The top of an uncrewed field vehicle closes its hull and carries 100 kg of kit in rain and mud. From its middle (x left, y rearward, in mm), it joins steel hull walls at x ±300, a cross wall at y 25 and a raised rim, 1,048 x 1,316 inside with corners cut 67 x 53; a 420 x 280 battery centred at y -180 and a 330 x 480 electrics plate at y 315 must lift out through it, under screwed lids, and hands must reach plugs near the front axle at y -440. It also passes M8 bolts at (±458, 445 and 545), which need 2.5 of sideways adjustment each way, and at (-458 and -366, -510 and -395), M16 cable sockets at (-498, -260) and (-408, 495), and M12 glands at (-245, 604) and (270, 604); sixty are made a year. Outside the hull, steel welded beneath the top carries the bolts: a 2 mm channel from hull wall to rim under each of the four adjustable ones, and a 4 mm plate, 216 x 160, under the other four. Four 2 mm gussets brace the top between them.

Hull walls, cross wall and rim already stiffen the top, and the channels, plate and gussets beneath take the bolts' loads outside the hull, so it can be one flat sheet. I cut it by laser from 1.5 mm S235, which welds to them all, and it needs no bends.

Two hatches follow what must come out. The front one is 464 x 590 mm: it leaves 22 mm on each side of the battery and reaches forward past the axle to y -590. The rear one, 340 x 500 mm, leaves 5 mm at the sides and front of the electrics plate and 15 mm behind it. Between them a 70 mm strip stays over the cross wall. The lids lap 26 mm onto it from each side, which leaves 18 mm bare, from y 26 to 44: beside the wall, and too narrow for heavy kit to stand on. So the kit needs two bars beneath it, 30 mm wide and 20 mm high, laid along the hull walls at x ±300. There they miss the lids, which end at x ±258, and hold the kit clear of the screws, whose heads stand 7 mm above the top. Kit too narrow to span the bars goes on a board of 18 mm plywood, 600 mm long or more, and lashings hold it all down.

Thirty-two 9 mm holes take rivet nuts for the lids. They stand 13 mm outside the openings, at most 132 mm apart, to press the gaskets evenly.

The adjustable bolts get slots of 14 x 9 mm. Since the rim would hold water, six 12 mm drains lie at x ±505, outside the hull.

CAD program (build123d, mm):

```python
"""Deck."""

import math
from math import sin, tan
from build123d import *

DECK_T, DECK_HALF_W, DECK_HALF_L = 1.5, 526, 660
RIM_T = 2
CORNER_X = 68
CORNER_Y = 54
RIM_RETURN = 30
DRAIN_D, DRAIN_X, DRAIN_Y = 12, 505, [-570, 0, 590]
RIM_JOINT_Y = DECK_HALF_L - CORNER_Y - RIM_RETURN
RIM_LINE = [(-DECK_HALF_W, -RIM_JOINT_Y), (-DECK_HALF_W, CORNER_Y - DECK_HALF_L), (CORNER_X - DECK_HALF_W, -DECK_HALF_L),
            (DECK_HALF_W - CORNER_X, -DECK_HALF_L), (DECK_HALF_W, CORNER_Y - DECK_HALF_L), (DECK_HALF_W, -RIM_JOINT_Y)]
FRONT_HATCH, FRONT_HATCH_Y = (464, 590), -295
REAR_HATCH, REAR_HATCH_Y = (340, 500), 320
LID_LAP = 26
LID_PITCH = 135
RIVET_HOLE = 9
GLAND_HOLE = 12.4
DECK_GLANDS = [(-245, 604), (270, 604)]  # for the leads of stop button and safety switch
DECK_SOCKETS = [(-498, -260), (-408, 495)]  # each socket screws into a threaded boss welded on top
SOCKET_BOSS_THREAD = (16, 1.5)
PIVOT_Y = 495
LEG_X = 522
LEG_FLANGE = 38
SHOE_X = LEG_X - LEG_FLANGE
FRICTION_WASHER = (12.3, 38, 2)  # bore, outside diameter and thickness; only the thickness counts here, for the x of the adjustable bolts
FOOT_X = SHOE_X - FRICTION_WASHER[2]
FOOT_BOLT = (24, 50)
FOOT_SLOT = 14  # across the deck, for the bolts' sideways adjustment; flange nuts bridge it
LAUNCHER_X = -412
LAUNCHER_Y = -350
BASE_ROWS = (-160, -45)
BASE_BOLTS = [(x, y) for x in (-46, 46) for y in BASE_ROWS]
CLEAR = {3: 3.4, 4: 4.5, 5: 5.5, 6: 6.6, 8: 9, 10: 11}
SIDES = (-1, 1)
Z = Vector(0, 0, 1)


def outline(points, radius=0):
    """A face through (x, y) or (x, y, corner radius)."""
    spots, ends = [Vector(*p[:2]) for p in points], []
    for k, here in enumerate(spots):
        r = points[k][2] if len(points[k]) > 2 else radius
        back, on = (spots[k - 1] - here).normalized(), (spots[(k + 1) % len(spots)] - here).normalized()
        half = math.acos(max(-1, back.dot(on))) / 2
        ends.append((here + back * r / tan(half), here + (back + on).normalized() * (r / sin(half) - r), here + on * r / tan(half)) if r else (here, None, here))
    edges = []
    for k, (first, middle, last) in enumerate(ends):
        if middle is not None:
            edges.append(Edge.make_three_point_arc(first, middle, last))
        if (ends[(k + 1) % len(ends)][0] - last).length > 1e-6:
            edges.append(Edge.make_line(last, ends[(k + 1) % len(ends)][0]))
    face = Face(Wire(edges))
    return face if face.normal_at().Z > 0 else -face


def beside(line, gap):
    """The open line moved to its left."""
    ways = [(Vector(*b) - Vector(*a)).normalized() for a, b in zip(line, line[1:])]
    lefts = [Z.cross(w) for w in (ways[0], *ways, ways[-1])]
    return [tuple(Vector(*p) + (a + b) * gap / (1 + a.dot(b)))[:2] for p, a, b in zip(line, lefts, lefts[1:])]


def hatch_screws(hatch):
    x, y = hatch[0] / 2 + LID_LAP / 2, hatch[1] / 2 + LID_LAP / 2
    across, along = math.ceil(2 * x / LID_PITCH), math.ceil(2 * y / LID_PITCH)
    return [(s * x, y * (2 * k / along - 1)) for s in SIDES for k in range(along + 1)] + [(x * (2 * k / across - 1), s * y) for s in SIDES for k in range(1, across)]


def shifted(points, by):
    return [(x + by[0], y + by[1]) for x, y in points]


LID_SCREWS = shifted(hatch_screws(FRONT_HATCH), (0, FRONT_HATCH_Y)) + shifted(hatch_screws(REAR_HATCH), (0, REAR_HATCH_Y))
FOOT_BOLTS = [(s * (FOOT_X - FOOT_BOLT[0]), PIVOT_Y + k * FOOT_BOLT[1]) for s in SIDES for k in SIDES]
HORN_BOLTS = shifted(BASE_BOLTS, (LAUNCHER_X, LAUNCHER_Y))
DRAINS = [(s * DRAIN_X, y) for s in SIDES for y in DRAIN_Y]

front = beside(RIM_LINE, RIM_T)[1:-1]
with BuildPart() as deck:
    with BuildSketch():
        add(outline(front + [(-x, -y) for x, y in front], RIM_T))
        for hatch, y in ((FRONT_HATCH, FRONT_HATCH_Y), (REAR_HATCH, REAR_HATCH_Y)):
            with Locations((0, y)):
                RectangleRounded(*hatch, 4, mode=Mode.SUBTRACT)
        for spots, d in ((LID_SCREWS, RIVET_HOLE), (HORN_BOLTS, CLEAR[8]), (DECK_GLANDS, GLAND_HOLE), (DECK_SOCKETS, SOCKET_BOSS_THREAD[0] + 1), (DRAINS, DRAIN_D)):
            with Locations(spots):
                Circle(d / 2, mode=Mode.SUBTRACT)
        with Locations(FOOT_BOLTS):
            SlotOverall(FOOT_SLOT, CLEAR[8], mode=Mode.SUBTRACT)
    extrude(amount=DECK_T)

result = deck.part
```
